- Ties a lamp's upright to the cross beam of a bench machine, from under the 3 mm deck that both stand on.
- Datum: left end of the cross beam, on its centre line; u runs toward the machine's middle, v to the rear.
- Cross beam: 40 mm wide, with slots for M5 nuts along v = −10 and v = +10.
- Upright: two M5 threads in its lower end, at (−10.8, 35.3) and (6.2, 45.9).
- Deck edge, not to be passed: u = −46 outside, slanting in to −35 at v = −20; v = 76 behind; and a slanting edge from (20, 76) to (68, 26).
- The bench lies 17 mm below the deck's underside; screw heads must clear it.
- Load: a 30 N push by hand on the lamp, 365 mm above the deck.
- Dry lab. 10 a year.

The upright stands just behind the beam, so its tipping moment has to cross the beam's rear edge. That moment is 30 N × 0.365 m = 11 N m.

A flat plate under the deck does this without taking any room above it. I cut it by laser from 4 mm 5052-H32, 97 × 85 mm, with 6 mm corner radii. At the beam's rear edge it has no holes, and 65 mm of its width lies under the beam; the other 32 mm is beyond the beam's end. The section modulus of those 65 mm is 65 × 4² / 6 = 173 mm³, so it could take the whole moment at 11,000 / 173 ≈ 64 MPa, without help from the deck. The alloy yields at about 190 MPa.

Four 5.5 mm holes, 35 mm apart along the beam, use both of its slots. Two more follow the upright's angle. One corner is cut off to stay inside the deck's slanting edge. At 4 mm thick it leaves 13 mm over the bench, enough for button heads.

CAD program (FreeCAD, mm):

```python
"""Left lamp foot. The origin is the machine's middle: x = u - 290, y = v + 240. The plate's underside lies on z = 0."""

import FreeCAD as App
import Part
from FreeCAD import Vector

CLEAR = {3: 3.4, 4: 4.5, 5: 5.5, 6: 6.6, 8: 9}  # clearance holes, ISO 273 medium
CELL = 20
DECK_Z = 17
DECK_T = 3
FLOOR = DECK_Z + DECK_T
BEAM_REAR = 220
UPRIGHT_X = 35
LAMP_FOOT, LAMP_FOOT_T = [(225, BEAM_REAR), (322, BEAM_REAR), (322, 305), (262, 305), (225, 260)], 4
LAMP_FOOT_SCREWS = [(x, BEAM_REAR + y) for x in (240, 275) for y in (10, 30)]
LEFT_LAMP, RIGHT_LAMP = (-322, 262, 32), (264, 300, -10)  # x, y, swivel: where it stands and looks


def xy(point):
    return point.x, point.y


def circles(places, d):
    """Round holes through the plate."""
    return [Part.makeCylinder(d / 2, LAMP_FOOT_T + 2, Vector(x, y, -1)) for x, y in places]


STANDS = [
    App.Placement(Vector(x, y, FLOOR), App.Rotation(Vector(0, 0, 1), swivel))
    for x, y, swivel in (LEFT_LAMP, RIGHT_LAMP)
]


def cores(cells):
    return [0] if cells == 1 else [-CELL / 2, CELL / 2]


def on(frames, points):
    """Where points of these frames fall on the deck."""
    return [xy(frame.multVec(Vector(*p))) for frame in frames for p in points]


def lamp_foot_holes(hand):
    """Four screws go into the cross beam, two into the upright. hand: -1 on the left, 1 on the right."""
    return [(hand * x, y) for x, y in LAMP_FOOT_SCREWS] + on([STANDS[hand > 0]], [(UPRIGHT_X + x, 0, 0) for x in cores(2)])


hand = -1

plan = [Vector(hand * x, y, 0) for x, y in LAMP_FOOT[::hand]]
foot = Part.Face(Part.makePolygon(plan + plan[:1])).extrude(Vector(0, 0, LAMP_FOOT_T))
foot = foot.makeFillet(6, [e for e in foot.Edges if e.BoundBox.ZLength > LAMP_FOOT_T / 2])
foot = foot.cut(circles(lamp_foot_holes(hand), CLEAR[5]))

result = foot
Part.show(result)
```
